Background: in an air gripper this pin carries a piston's force to a jaw slide, and ties the slide to a link that keeps two jaws centred.

Distances run from the pin's seat in the slide, in mm.
- Slide: steel, with an 8.00 bore 1.5 deep around the seat and a #10-32 thread beyond it. The thread is 11.2 long, and a finger's screw needs the far 5.3 of it.
- Piston: 15.65 in diameter, centred at 12.1, with an 8.1 cross hole.
- Link: a groove 6.0 wide, from 22.5 to its floor at 26.1. The pin slides and turns in it.
- Worst load: 177 N along the travel at 12.1, and at 24.3 another 177 N along it with 213 N across.
- The joint at the seat must not open under that load.
- It goes in and comes out from the link's end, for changing seals.
- Yearly need: 1,200.

The pin is a cantilever from the slide. Along the travel the moment is 177 × (12.1 + 24.3) = 6.4 N m, and across it 213 × 24.3 = 5.2 N m, together 8.3 N m. A 7.98 mm shank sees 165 MPa.

A #10-32 stud alone would be a poor root for that, so the pin has a shoulder. Tightened to 6.5 N m, the stud pulls it down with about 8 kN, and the shoulder stays shut to nearly 11 N m. The shank also centres in the slide's bore. The stud is 5.9 mm long and leaves the finger's screw its thread.

The 3.8 mm neck beside the shoulder carries 8 kN at about 700 MPa. This calls for 42CrMo4, hardened to 39 HRC: strong, but still tough.

The tip is 5.97 mm for the groove and ends 0.2 mm off its floor. A socket in it takes a 1/8 in key. The pin is turned, broached, hardened and then ground where it fits.

The part in CadQuery (millimetres):

```python
"""Drive pin."""

import math
import cadquery as cq

IN = 25.4
UNF_10_D, UNF_10_PITCH = 0.19 * IN, IN / 32  # #10-32
DRILL_POINT = 140
LEAD = 0.3  # chamfer at the end of the tip
PIN_D = 8
PIN_PLAY = 0.02
PIN_EDGE = 0.2
PIN_STUD_L, PIN_NECK_D, PIN_NECK_W = 5.9, 3.8, 1.3  # leaves 5.3 of the thread for a finger's screw
PIN_SHANK_L, PIN_L, PIN_TIP_D = 21.1, 25.9, 5.97  # from the shoulder; the tip runs in the link's groove
PIN_KEY, PIN_KEY_DEPTH, PIN_KEY_DRILL, PIN_KEY_DRILLED = 3.2, 3.2, 3.3, 4.2  # socket for a 1/8 in key


def duct(d, depth):
    """A blind drilled hole, ending in the drill's point; here it is the pilot for the key's socket."""
    point = d / 2 / math.tan(math.radians(DRILL_POINT / 2))
    return (
        cq.Workplane("XZ")
        .polyline([(0, 0), (d / 2, 0), (d / 2, -depth), (0, -depth - point)])
        .close()
        .revolve(360, (0, 0), (0, 1))
    )


def pin_profile():
    """The drive pin's ground outline as r, z, from the shoulder to the tip."""
    r, tip = (PIN_D - PIN_PLAY) / 2, PIN_TIP_D / 2
    return [(r - PIN_EDGE, 0), (r, PIN_EDGE), (r, PIN_SHANK_L), (tip, PIN_SHANK_L + r - tip), (tip, PIN_L - LEAD)]


stud, start, notch = UNF_10_D / 2, UNF_10_PITCH * 2 / 3, PIN_NECK_W / 2
half = math.sqrt(notch**2 - (PIN_NECK_D / 2 + notch - stud) ** 2)  # half the neck's width at the stud's surface

pin = (
    cq.Workplane("XZ")
    .moveTo(0, -PIN_STUD_L)
    .lineTo(stud - start, -PIN_STUD_L)
    .lineTo(stud, start - PIN_STUD_L)
    .lineTo(stud, -notch - half)
    .threePointArc((PIN_NECK_D / 2, -notch), (stud, -notch + half))
    .lineTo(stud, 0)
    .polyline(pin_profile(), includeCurrent=True)
    .lineTo(PIN_TIP_D / 2 - LEAD, PIN_L)
    .lineTo(0, PIN_L)
    .close()
    .revolve(360, (0, 0), (0, 1))
)
pin = pin.cut(duct(PIN_KEY_DRILL, PIN_KEY_DRILLED).translate((0, 0, PIN_L)))

socket = (
    cq.Workplane("XY", origin=(0, 0, PIN_L))
    .polygon(6, PIN_KEY / math.cos(math.radians(30)))
    .extrude(-PIN_KEY_DEPTH)
)

result = pin.cut(socket)
```
